Four 2 mm wires, 3.6 mm apart in a row across the motor, leave a servo motor's frame through this piece, which shields their 200 V joints, holds the resin poured round them and keeps out splashes (IP44) at about 92 C. From the row's centre on the frame's flat top, a 1 mm thick board tongue rises 8 mm, reaching from 3.2 mm left to 6.8 mm right and starting 1.6 mm to the rear. It comes through a notch in the frame, from 3.9 mm left to 7.5 mm right, which starts 0.5 mm to the rear and runs out at the frame's end. An earth screw, its 4.5 mm head ending 3.6 mm up, sits 4.6 mm left and 1.2 mm forward and clamps a solder tag between 5.5 mm washers, 1.1 mm high in all; the tag's tail stands 5.9 mm high and reaches 6.9 mm left and 2.3 mm to the rear. M2 threads lie 10.5 mm to each side. A rubber bush, 14.8 x 7.7 x 5 mm, must be squeezed round the wires above the resin, the rear bracket stands 5.8 mm behind the centre, the top may reach 25 mm, and 30,000 pieces are made a year in moulds with one slide at most.

One hollow does three jobs: cover for the joints, cup for the resin and housing for the bush. It is 14.2 x 7.2 mm at the frame, wide enough for tongue and earth tag, and narrows slightly upwards. The bush is larger, so it is squeezed onto the wires under a 1.5 mm roof. Resin fills the 10 mm below it.

The washers reach just past the hollow, so a round relief 1.3 mm high makes room for them. A foot 25.6 mm wide takes the two M2 screws and covers the notch to 0.2 mm from the rear bracket; the resin that fills the notch closes that last strip. The head is 17 mm wide, which leaves both screws open to a driver from above. It stands 16.5 mm high, over a narrower neck.

I mould it in flame-resistant glass-filled PBT. The mould parts through the row of wires, and one slide from below forms the hollow and all the holes. The countersinks face the other way, so they are cut afterwards in a jig. Seven shallow dimples in front and a fine line along each side mark the outside.

The model, in FreeCAD:

```python
"""Power outlet. Stands on y = 0; z runs along the motor. The countersinks are cut after moulding."""

import math

import FreeCAD as App
import Part
from FreeCAD import Vector

DRAFT = 1
LONG_DRAFT = 0.6
EARTH_X = -4.6
EARTH_Z = 45
OUTLET_Z = 46.2
WIRE_PITCH = 3.6
OUTLET_FOOT, OUTLET_NECK, OUTLET_HEAD = (25.6, 11.2, 2.2), (15.8, 9.2, 5.5), (17, 11.2, 16.5)  # across, along, top
OUTLET_ROOM, OUTLET_ROOF, EARTH_ROOM = (14.2, 7.2), 1.5, (5.9, 1.3)
OUTLET_SEAM = (14.8, 0.4, 0.3)  # height, width and depth of the line along each side, under its top
OUTLET_SCREW_X = 10.5
OUTLET_HOLE = 2.2
OUTLET_SINK = 3.8
WIRE_HOLE = 2.2
DIMPLE, DIMPLE_PITCH, DIMPLE_ROWS = (1.8, 1.2, 0.7), 5.2, (11, 13.8)
LOW_DIMPLE = (4, 7)
WIRE_XS = [(k - 1.5) * WIRE_PITCH for k in range(4)]  # earth, U, W, V
UP = Vector(0, 1, 0)


def rounded_rectangle(width, height, radius, z=0.0, inset=0.0):
    x, y, r = width / 2 - inset, height / 2 - inset, radius - inset
    a, b = x - r, y - r
    c = r * math.sqrt(0.5)
    curves = [
        Part.LineSegment(Vector(-a, -y, z), Vector(a, -y, z)),
        Part.Arc(Vector(a, -y, z), Vector(a + c, -b - c, z), Vector(x, -b, z)),
        Part.LineSegment(Vector(x, -b, z), Vector(x, b, z)),
        Part.Arc(Vector(x, b, z), Vector(a + c, b + c, z), Vector(a, y, z)),
        Part.LineSegment(Vector(a, y, z), Vector(-a, y, z)),
        Part.Arc(Vector(-a, y, z), Vector(-a - c, b + c, z), Vector(-x, b, z)),
        Part.LineSegment(Vector(-x, b, z), Vector(-x, -b, z)),
        Part.Arc(Vector(-x, -b, z), Vector(-a - c, -b - c, z), Vector(-a, -y, z)),
    ]
    return Part.Wire([curve.toShape() for curve in curves])


def outlet_room(start, end, grown=0.0):
    across, along = OUTLET_ROOM[0] + 2 * grown, OUTLET_ROOM[1] + 2 * grown
    inset = (end - start) * math.tan(math.radians(LONG_DRAFT))
    room = Part.makeLoft([
        rounded_rectangle(across, along, 1.5),
        rounded_rectangle(across, along, 1.5, end - start, inset),
    ], True, True)
    room.Placement = App.Placement(Vector(0, start, 0), App.Rotation(Vector(1, 0, 0), -90))
    return room


sunk = True

top = OUTLET_HEAD[2]
blocks = []
for (across, along, high), low in ((OUTLET_FOOT, -1), (OUTLET_NECK, 1), (OUTLET_HEAD, OUTLET_NECK[2] - 0.2)):
    half = along / 2
    inset = half * math.tan(math.radians(DRAFT))
    block = Part.makeLoft([
        rounded_rectangle(across, high - low, 0.6, -half, inset),
        rounded_rectangle(across, high - low, 0.6),
        rounded_rectangle(across, high - low, 0.6, half, inset),
    ], True, True)
    block.translate(Vector(0, (low + high) / 2, 0))
    ends = [e for e in block.Edges if abs(abs(e.CenterOfMass.z) - half) < 1e-4]
    blocks.append(block.makeFillet(0.4, ends))
outlet = blocks[0].fuse(blocks[1]).fuse(blocks[2]).removeSplitter()
outlet = outlet.cut(Part.makeBox(40, 10, 40, Vector(-20, -10, -20)))
outlet = outlet.cut(outlet_room(0, top - OUTLET_ROOF))

for x in WIRE_XS:
    outlet = outlet.cut(Part.makeCylinder(WIRE_HOLE / 2, top + 1, Vector(x, 0, 0), UP))
for x in (OUTLET_SCREW_X, -OUTLET_SCREW_X):
    outlet = outlet.cut(Part.makeCylinder(OUTLET_HOLE / 2, top + 1, Vector(x, 0, 0), UP))
outlet = outlet.cut(Part.makeCylinder(EARTH_ROOM[0] / 2, EARTH_ROOM[1], Vector(EARTH_X, 0, EARTH_Z - OUTLET_Z), UP))

dimples = [(k * DIMPLE_PITCH, y) for k in (-1, 0, 1) for y in DIMPLE_ROWS] + [LOW_DIMPLE]
for x, y in dimples:
    corner = Vector(x - DIMPLE[0] / 2, y - DIMPLE[1] / 2, -OUTLET_HEAD[1] / 2)
    outlet = outlet.cut(Part.makeBox(*DIMPLE, corner))

seam, wide, deep = OUTLET_SEAM
for k in (1, -1):
    corner = Vector(k * OUTLET_HEAD[0] / 2 - deep, seam - wide / 2, -OUTLET_HEAD[1])
    outlet = outlet.cut(Part.makeBox(2 * deep, wide, 2 * OUTLET_HEAD[1], corner))

if sunk:
    for x in (OUTLET_SCREW_X, -OUTLET_SCREW_X):
        tip = Vector(x, OUTLET_FOOT[2] - OUTLET_SINK / 2, 0)
        outlet = outlet.cut(Part.makeCone(0, OUTLET_SINK / 2, OUTLET_SINK / 2, tip, UP))

result = outlet.removeSplitter()
Part.show(result)
```
